Design a small holder that keeps a cable bundle off the wall of a robot housing.

- The mounting face has two M5 threads, 16 mm apart. It is the datum.
- The bundle is 9 to 10 mm thick. Its centre passes 46 mm above the face, and its near side is 17 mm from the line of the screws.
- In some places the bundle runs away from the face, in others parallel to the face and to the line of the screws. One piece must serve both.
- It is held by ordinary cable ties, 3.6 mm wide.
- Moving cables pull with up to 30 N.
- Cables must not chafe; the air is dry but dusty.
- 1,500 a year.

Two screws in one plane and a tie point in another make an angle. I laser-cut it from 2 mm DC01 sheet, tumble the blank, bend it once and zinc it.

The foot is 26 mm long with two 5.5 mm holes, far enough from the bend for the screw heads. The leg is 30 mm wide and 60 mm high. A pull of 30 N at 46 mm gives 1,380 N mm on a section of 20 mm³, or 69 MPa.

The slots serve both directions. For a bundle that runs up the leg, the tie goes through two upright slots, 4 x 12 mm and 16 mm apart, centred at 46 mm. For one that runs across, it goes through a level slot at 33 mm and over the leg's top edge at 60 mm, and the bundle again sits close to 46. It lies on the flat back of the leg, away from the screws.

Left square from the laser, the edges would chafe the cables: the moving bundle rubs on the leg's top or side edges and, whichever way it runs, on those of the slots beneath it. So the blanks are tumbled before they are bent and zinced, with chips small enough to pass through the 4 mm slots, until every edge, in the slots too, is rounded by at least 0.3 mm. The model shows the edges square.

The model, in FreeCAD:

```python
"""Tie bracket."""

import math
import FreeCAD as App
import Part
from FreeCAD import Vector

CLEARANCE = {3: 3.4, 4: 4.5, 5: 5.5, 6: 6.6, 8: 9, 10: 11, 12: 13.5, 16: 18}
SHEET = 2
TIE_HALF = 15
TIE_HOLES = [(17, -8), (17, 8)]
TIE_AT = 46


def band(length, height, y, t=SHEET):
    """The section of a bent strip; the inside radius is one thickness."""
    def bend(r):
        m = 2 * t - r * math.cos(math.radians(45))
        return Vector(m, y, m)

    a = Vector(2 * t, y, 0)
    b = Vector(length, y, 0)
    c = Vector(length, y, t)
    d = Vector(2 * t, y, t)
    e = Vector(t, y, 2 * t)
    f = Vector(t, y, height)
    g = Vector(0, y, height)
    h = Vector(0, y, 2 * t)
    edges = [
        Part.LineSegment(a, b).toShape(),
        Part.LineSegment(b, c).toShape(),
        Part.LineSegment(c, d).toShape(),
        Part.Arc(d, bend(t), e).toShape(),
        Part.LineSegment(e, f).toShape(),
        Part.LineSegment(f, g).toShape(),
        Part.LineSegment(g, h).toShape(),
        Part.Arc(h, bend(2 * t), a).toShape(),
    ]
    return Part.Face(Part.Wire(edges))


def plain_holes(points, d, a, b):
    return [Part.makeCylinder(d / 2, b - a, Vector(x, y, a)) for x, y in points]


def slot(y0, y1, z0, z1, r):
    """A cutter through the upright leg, with rounded corners."""
    block = Part.makeBox(4, y1 - y0, z1 - z0, Vector(-1, y0, z0))
    return block.makeFillet(r, [e for e in block.Edges if e.BoundBox.XLength > 3.9])


at = TIE_AT

# The blank is tumbled until every edge, in the slots too, is rounded by at least 0.3; the edges are drawn square
part = band(26, at + 14, -TIE_HALF).extrude(Vector(0, 2 * TIE_HALF, 0))
cuts = plain_holes(TIE_HOLES, CLEARANCE[5], 0, SHEET)
for y in (-8, 8):
    cuts.append(slot(y - 2, y + 2, at - 6, at + 6, 1))
cuts.append(slot(-6, 6, at - 15, at - 11, 1))

result = part.cut(cuts).removeSplitter()
Part.show(result)
```
